Under a toy quadcopter's frame hangs the battery's housing, which also carries the nose wheels.

Datum: middle of the craft on the frame's flat underside (z = 0), nose toward -x; mm.

- Fixing: 1.7 × 5 screws up into the frame at (±12, ±16.7).
- Frame arms, 4.8 wide and 4.1 deep, leave along both axes.
- The cell, 45 × 25 × 9, is centred on x 7.5 with its underside at z -11.9, and comes out downward. So does its connector, 3.1 long, 11.5 across and 5.6 high, which lies on the door ahead of the cell, centred on x -18.1.
- A door closes against z -14.1. It hooks over a lip at x 30.9 and has an M2 screw at (-25.8, 0), undone at every charge.
- Four 0.5 wires leave on the left at x -24.5.
- Wheels, 8 × 3, turn on 1.5 × 6 pins at (-26, ±9, -19.1); 26 N each in a 1 m fall.
- Ducts begin at x ±25.5: reach as little as possible beyond.
- Annual need: 100,000.

The cell, its connector and the door set the length, 63 mm, which pushes the ends 4 and 8 mm under the ducts. The width stays at 28.4 mm, so the screws go outside the walls on small ears.

It is a polypropylene tub with 0.9 mm walls and one degree of draft, open at the top and, for 51 mm, at the bottom. What remains of the floor has two jobs: a sill at the tail for the door's hooks, and a front floor with a boss for a brass M2 insert. A screw driven straight into plastic would wear out if undone at every charge.

Notches in the rim fit over the four arms, and a small one lets the wires out. The wheel forks hang from the front floor. In a fall each 1.2 mm prong takes 13 N from a 1.5 mm pin, or 7 MPa. Their axle holes run crosswise, so the mould has two slides; all else draws up and down.

The model, in FreeCAD:

```python
"""Belly. Here z = 0 lies 13.9 above the frame's underside, which is at PLATE_Z; x and y count from the middle of the craft."""

import FreeCAD as App
import Part
from FreeCAD import Vector
from math import cos, radians, sin, tan

ARM_X, ARM_Y = 56.5, 52
ROTORS = {"front": (-ARM_X, 0, 0, 1, 35), "right": (0, ARM_Y, -90, -1, -3), "rear": (ARM_X, 0, 180, 1, -8), "left": (0, -ARM_Y, 90, -1, -74)}
DRAFT = 1
WING_BOTTOM = -13
CLEAR_BIG = 1.9
PLATE_T = 0.9
PLATE_Z = WING_BOTTOM - PLATE_T
ARM_W = 4.8
ARM_Z = -18
LUG_T = 1.2
AXLE_L = 6
AXLE_HOLE = 1.48
AXLE_Z = -33
FORK_GAP = 3.6
FORK_R = 2.2
NOSE_WHEEL = (-26, 9)
BELLY_X, BELLY_W, BELLY_Z, BELLY_WALL, BELLY_R, BELLY_DRAFT = (-29.5, 33.5), 28.4, -28, 0.9, 2.5, 1
BELLY_SCREW = (12, 16.7)
HATCH_X = (-20.1, 30.9)
DOOR_SCREW_X = -25.8
INSERT = (3, 4)
LEAD_WAY = (-24.5, -7.9, -15.2)  # the camera's lead leaves the belly at this x, and runs over the cell at this y and z


def corners(x, y):
    return [(x, y), (-x, y), (-x, -y), (x, -y)]


def sides(x, y):
    return [(x, y), (x, -y)]


def duct(name):
    """A rotor's own frame: the origin on its axis, +x along its arm."""
    x, y, heading = ROTORS[name][:3]
    return App.Placement(Vector(x, y, 0), App.Rotation(Vector(0, 0, 1), heading))


def oblong(x0, x1, y0, y1, z, r=0):
    """A rectangular wire at the height z, with corners of radius r."""
    x0, x1 = sorted((x0, x1))
    y0, y1 = sorted((y0, y1))
    if not r:
        return Part.makePolygon([Vector(x0, y0, z), Vector(x1, y0, z), Vector(x1, y1, z), Vector(x0, y1, z), Vector(x0, y0, z)])
    up = Vector(0, 0, 1)
    return Part.Wire([
        Part.makeLine(Vector(x0 + r, y0, z), Vector(x1 - r, y0, z)),
        Part.makeCircle(r, Vector(x1 - r, y0 + r, z), up, 270, 360),
        Part.makeLine(Vector(x1, y0 + r, z), Vector(x1, y1 - r, z)),
        Part.makeCircle(r, Vector(x1 - r, y1 - r, z), up, 0, 90),
        Part.makeLine(Vector(x1 - r, y1, z), Vector(x0 + r, y1, z)),
        Part.makeCircle(r, Vector(x0 + r, y1 - r, z), up, 90, 180),
        Part.makeLine(Vector(x0, y1 - r, z), Vector(x0, y0 + r, z)),
        Part.makeCircle(r, Vector(x0 + r, y0 + r, z), up, 180, 270),
    ])


def prism(x0, x1, y0, y1, z0, z1, draft, r=0):
    """An oblong drawn from z0 up or down to z1, narrowing by the draft."""
    x0, x1 = sorted((x0, x1))
    y0, y1 = sorted((y0, y1))
    lean = abs(z1 - z0) * tan(radians(draft))
    start = oblong(x0, x1, y0, y1, z0, r)
    end = oblong(x0 + lean, x1 - lean, y0 + lean, y1 - lean, z1, r - lean if r else 0)
    return Part.makeLoft([start, end], True, True)


def fork(x, y, top, width):
    """Two prongs for a wheel, hanging from the height top."""
    lean = (top - AXLE_Z) * tan(radians(0.6))
    start, middle, end = [Vector(FORK_R * cos(radians(a)), -5, AXLE_Z + FORK_R * sin(radians(a))) for a in (184, 270, 356)]
    profile = Part.Wire([
        Part.Arc(start, middle, end).toShape(),
        Part.makeLine(end, Vector(width / 2, -5, top)),
        Part.makeLine(Vector(width / 2, -5, top), Vector(-width / 2, -5, top)),
        Part.makeLine(Vector(-width / 2, -5, top), start),
    ])
    blank = Part.Face(profile).extrude(Vector(0, 10, 0))
    right, left = [prism(-6, 6, side * (FORK_GAP / 2 - lean), side * (AXLE_L / 2 + lean), top, AXLE_Z - 3, 0.6) for side in (1, -1)]
    prongs = blank.common(right.fuse(left))
    prongs = prongs.cut(Part.makeCylinder(AXLE_HOLE / 2, 10, Vector(0, -5, AXLE_Z), Vector(0, 1, 0)))
    return prongs.translated(Vector(x, y, 0))


def arm_end(name):
    """From a rotor's axis to the inside of the belly."""
    return {"front": ARM_X + BELLY_X[0], "rear": ARM_X - BELLY_X[1]}.get(name, ARM_Y - BELLY_W / 2) + BELLY_WALL


def belly_shell(inset=0):
    return prism(BELLY_X[0] + inset, BELLY_X[1] - inset, inset - BELLY_W / 2, BELLY_W / 2 - inset, PLATE_Z, BELLY_Z, BELLY_DRAFT, BELLY_R - inset)


def insert_hole():
    """For a brass heat-set insert M2 x 4"""
    r, lead = INSERT[0] / 2, 0.15
    lead_in = Part.makeCone(r + lead, r, lead, Vector(DOOR_SCREW_X, 0, BELLY_Z))
    return lead_in.fuse(Part.makeCylinder(r, INSERT[1] + 0.6 - lead, Vector(DOOR_SCREW_X, 0, BELLY_Z + lead)))


def make_belly():
    floor = BELLY_Z + BELLY_WALL
    # the room, open below between the front floor and the sill
    room = belly_shell(BELLY_WALL)
    for x in (HATCH_X[0] - 15, HATCH_X[1]):
        room = room.cut(Part.makeBox(15, 40, BELLY_WALL, Vector(x, -20, BELLY_Z)))
    belly = belly_shell().cut(room)

    for name in ROTORS:  # notches that fit over the arms
        notch = prism(arm_end(name) - 3, arm_end(name) + 1, -ARM_W / 2 - 0.2, ARM_W / 2 + 0.2, PLATE_Z, ARM_Z - 0.15, DRAFT)
        belly = belly.cut(notch.transformed(duct(name).toMatrix()))

    for x, y in corners(*BELLY_SCREW):
        inner = BELLY_W / 2 - 0.5
        base = Vector(x, y, PLATE_Z - LUG_T)
        lug = Part.makeBox(4.2, BELLY_SCREW[1] - inner, LUG_T, Vector(x - 2.1, inner if y > 0 else y, PLATE_Z - LUG_T))
        lug = lug.fuse(Part.makeCylinder(2.1, LUG_T, base))
        belly = belly.fuse(lug).removeSplitter()
        belly = belly.cut(Part.makeCylinder(CLEAR_BIG / 2, LUG_T, base))

    # for the camera's lead
    belly = belly.cut(prism(LEAD_WAY[0] - 0.9, LEAD_WAY[0] + 0.9, -BELLY_W, BELLY_WALL + 1 - BELLY_W / 2, PLATE_Z, LEAD_WAY[2] - 0.8, DRAFT))

    height = BELLY_Z + INSERT[1] + 0.6 - floor
    post = Part.makeCone(INSERT[0], INSERT[0] - height * tan(radians(DRAFT)), height, Vector(DOOR_SCREW_X, 0, floor))
    belly = belly.fuse(post).removeSplitter()
    belly = belly.cut(insert_hole())

    for x, y in sides(*NOSE_WHEEL):
        belly = belly.fuse(fork(x, y, BELLY_Z, 2 * FORK_R + 0.8))
    return belly.removeSplitter()


result = make_belly()
Part.show(result)
```
